One wall a year closes the rear of a walking robot's frame and carries the keel on which both rear legs hang. Heights are from the middle hips, widths from the centre plane: two 6 mm side plates end against the wall, centred 53 mm out, each with M3 threads at −8, −32 and −56 mm; the keel stands upright behind it, 16 mm thick, from −83 to +13 mm, with M5 threads at −11 and −59 mm and a bore for two 2 mm sensor leads at −35 mm. Two 3.5 mm leg looms also pass out, and the covers leave room 60 mm to each side, from −68 to +10 mm, with the corners cut off: above from 48 mm out at +10 mm to 60 mm out at +4 mm, below from 57 mm out at −68 mm to 60 mm out at −62 mm. One rear foot can push up with 90 N, 430 mm to the side.

The foot tries to twist the keel against the wall with 90 N × 0.43 m = 39 Nm. Two M5 screws in clearance holes could let it creep round.

So I cut an upright slot in the outer face, 16.1 mm wide and 2 mm deep, over the wall's full 77 mm height. Its flanks take the twist at about 20 MPa, and the screws hold the keel in. The slot is open at both ends, so their grip also has to carry the foot's 90 N upward; at a friction of 0.15 that takes 600 N of clamping, which two M5 give easily.

The wall is 8 mm of 6061-T6, milled, with 6 mm left behind the slot. Two pockets from the inside, 31 × 52 mm, go down to a 3 mm web and save about 43 g. Between them a full-depth rib, 28 mm wide, backs the keel; outside them full-depth edges take the six M3 into the side plates.

The sensor leads pass through an 8 mm hole in the rib. The two looms have their own 8 mm holes above the pockets, either side of the keel.

The model, in CadQuery:

```python
"""Rear bulkhead. It lies flat: y is the height from the middle hips, and the outer face is at z = 0."""

import cadquery as cq

REAR_HIP_Z = -35
CLEAR = {3: 3.4, 5: 5.5}
GROMMET_D = 8
HULL_BOTTOM, SKIN = -70, 2
BULKHEAD_T = 8
BULKHEAD_WEB = 3
SIDE_X = 50
SIDE_T = 6
SIDE_MID = SIDE_X + SIDE_T / 2
HULL_REAR = (62, 49, 12, 5, -63, 58, HULL_BOTTOM)
WINDOW_R = 6
REAR_WALL_Z = (-56, -32, -8)
KEEL_T = 16
KEEL_TONGUE = 2
KEEL_SCREWS = 24  # either side of the middle of a keel's inner end
WALL_POCKET_X = (14, 45)
REAR_POCKET = (-60, -8)
REAR_WALL_HOLES = [(s * SIDE_MID, z) for z in REAR_WALL_Z for s in (1, -1)]
REAR_KEEL_HOLES = [(0, REAR_HIP_Z + s * KEEL_SCREWS) for s in (1, -1)]
REAR_SENSE_HOLE = [(0, REAR_HIP_Z)]
END_LOOM_X = 18
REAR_LOOM_Z = 1
REAR_LOOM_HOLES = [(s * END_LOOM_X, REAR_LOOM_Z) for s in (1, -1)]


def facets(row, inset=0.0):
    """The corners (x, z) of a hull section, or of one that lies so far inside it."""
    half, deck_half, deck, shoulder, chine, bottom_half, bottom = row
    lean = 0.4 * inset
    right = [(bottom_half - lean, bottom + inset), (half - inset, chine + lean), (half - inset, shoulder - lean), (deck_half - lean, deck - inset)]
    return right + [(-x, z) for x, z in right[::-1]]


def wall_pockets(span):
    (x0, x1), (y0, y1) = WALL_POCKET_X, span
    return (
        cq.Workplane("XY", origin=(0, 0, -BULKHEAD_T))
        .pushPoints([(s * (x0 + x1) / 2, (y0 + y1) / 2) for s in (1, -1)])
        .rect(x1 - x0, y1 - y0)
        .extrude(BULKHEAD_T - BULKHEAD_WEB)
        .edges("|Z")
        .fillet(WINDOW_R)
    )


wall = cq.Workplane("XY").polyline(facets(HULL_REAR, SKIN + 0.3)).close().extrude(-BULKHEAD_T)
wall = wall.cut(wall_pockets(REAR_POCKET))

keel_slot = cq.Workplane("XY").rect(KEEL_T + 0.1, -4 * HULL_BOTTOM).extrude(-KEEL_TONGUE)
wall = wall.cut(keel_slot)

result = (
    wall.copyWorkplane(cq.Workplane("XY"))
    .pushPoints(REAR_WALL_HOLES)
    .hole(CLEAR[3])
    .pushPoints(REAR_KEEL_HOLES)
    .hole(CLEAR[5])
    .pushPoints(REAR_SENSE_HOLE + REAR_LOOM_HOLES)
    .hole(GROMMET_D)
)
```
